Please design the sleeve that spreads the third of four polyethylene layers into an even tube, inside the piston of a blow moulding head. Heights count from the piston's foot, and angles anticlockwise from this layer's inlet, seen from above.

The sleeve outside it has a 400 mm bore and delivers the melt through a 36 mm hole at 0°, height 770. The sleeve inside it is 319.94 mm across and needs its own melt passed through to it at 140.8°, also at height 770 and 36 mm wide. The two streams must not mix before height 100, where the layers join. A cap lies on top at height 1255, with two 17.5 mm holes on a 360 mm circle at 40.4° and 220.4°.

Melt comes at 88 kg/h or more, at 180 to 210 °C; the shot raises it to 162 bar. All bodies around are alloy steel. The sleeves are pushed into each other at assembly. We build 40 a year.

Melt that enters at one point has to leave evenly all round. From the inlet, two half-round channels of 22 mm radius run round the outside and fall 170 mm to meet opposite. Below them the surface is relieved to leave a 5 mm gap. The melt that has travelled furthest, and lost most pressure, then gets the shortest gap to pass.

The relief follows the channels: it is turned up to height 600, and from there up to the channels' middle line the outside is milled down to the same 389.94 mm across, all the way round. The turned relief alone would leave up to 145 mm of close fit under the channels, and the melt would get out only over about 70° opposite the inlet.

The sleeve is turned from 42CrMo4, so it grows with its neighbours and the fits hold when hot; the channels are milled and the fits ground. Outside it measures 399.94 mm, 0.03 mm a side less than its seat. The 40 mm wall leaves 18 mm behind the channels, and 15 mm where they start and meet.

The inner layer's 36 mm hole passes through the close fit, about 100 mm above the channel, which keeps the melts apart. At the foot the outside tapers to a 4 mm edge at height 100, so the streams meet without a broad step.

Between heights 850 and 1150 the outside is 1 mm lower, which shortens the tight fit at assembly. Two M16 threads take the cap's screws.

The model, in CadQuery:

```python
"""Third distributor."""

from math import asin, cos, degrees, pi, sin
import cadquery as cq

HEAD_BORE = 640
SLEEVE_L = 1255
SLEEVE_WALL = 40
MELT_GAP = 5
INLET_Y = 110
SLEEVE_PORT, HEART_R, SLEEVE_WAIST = 36, 22, (850, 1150)  # the waist eases the sleeves into each other
FEED_SLOT_R = 328
INLET_ANGLE = degrees(asin(INLET_Y / FEED_SLOT_R))
LAYERS = ((INLET_ANGLE, 280, 745), (180 - INLET_ANGLE, 220, 745), (180 + INLET_ANGLE, 170, 770), (-INLET_ANGLE, 130, 770))

k = 3
sleeve_turn, fall, feed = LAYERS[k - 1]  # A distributor is drawn with its own port on +x.
bore_r = HEAD_BORE / 2 - k * SLEEVE_WALL
outside, inside = bore_r - 0.03, bore_r - SLEEVE_WALL
foot = 100
waist, collar = SLEEVE_WAIST


def heart_line():
    """Half way round a sleeve from its port, on +x. The gap under it shortens as the channel loses pressure, so that the layer flows evenly."""
    return [(bore_r * cos(pi * s), bore_r * sin(pi * s), feed - fall * s * (1.4 - 0.4 * s)) for s in (n / 24 for n in range(25))]


# The sleeve before its relief: the taper at the foot runs on to the full diameter.
edge = inside + 4
sleeve_outline = [
    (edge, foot),
    (outside, foot + 80 * (outside - edge) / (outside - MELT_GAP - edge)),
    (outside, waist),
    (outside - 1, waist + 4),
    (outside - 1, collar - 4),
    (outside, collar),
    (outside, SLEEVE_L),
    (inside, SLEEVE_L),
    (inside, foot),
]
part = (
    cq.Workplane("XZ")
    .polyline([(-r, z) for r, z in sleeve_outline])
    .close()
    .revolve(360, (0, 0, 0), (0, 1, 0))
)

# The sleeve is relieved outside, to spread one layer: in one cut, from the taper up to the channels' middle line.
course = heart_line()
reach = bore_r + 5
core = cq.Workplane("XY").circle(outside - MELT_GAP).extrude(SLEEVE_L).rotate((0, 0, 0), (0, 0, 1), 180)  # its seam lies on -x, like the sleeve's
gap = (
    cq.Workplane("XZ", origin=(0, reach, 0))
    .polyline([(reach, feed), *((x, z) for x, _, z in course[2:-1:2]), (-reach, feed - fall - 5), (-reach, foot), (reach, foot)])
    .close()
    .extrude(2 * reach)
    .cut(core)
)
part = part.cut(gap)

# Round pockets where the channels part and meet
for centre, x_dir, normal in ((course[0], (1, 0, 0), (0, -1, 0)), (course[-1], (-1, 0, 0), (0, 1, 0))):
    part = part.cut(cq.Workplane(cq.Plane(centre, x_dir, normal)).sphere(HEART_R + 3))

# The layer's two half-round channels
path = cq.Workplane("XY").spline(course)
along = path.val().tangentAt(0)
channel_half = (
    cq.Workplane(cq.Plane(course[0], along.cross(cq.Vector(0, 0, 1)), along))
    .circle(HEART_R)
    .sweep(path, isFrenet=True)
)
part = part.cut(channel_half).cut(channel_half.mirror("XZ"))

# Holes that pass the inner layers through the sleeve
for angle, _, port_z in LAYERS[k:]:
    port = (
        cq.Workplane("YZ", origin=(inside - 5, 0, port_z))
        .circle(SLEEVE_PORT / 2)
        .extrude(SLEEVE_WALL + 10)
        .rotate((0, 0, 0), (0, 0, 1), angle - sleeve_turn)
    )
    part = part.cut(port)

# Sleeve screws
screws = (
    cq.Workplane("XY", origin=(0, 0, SLEEVE_L - 36))
    .polarArray((HEAD_BORE - (2 * k + 1) * SLEEVE_WALL) / 2, 60 * (k + 1) - sleeve_turn, 360, 2)
    .circle(16 / 2)
    .extrude(36)
)
result = part.cut(screws)
```
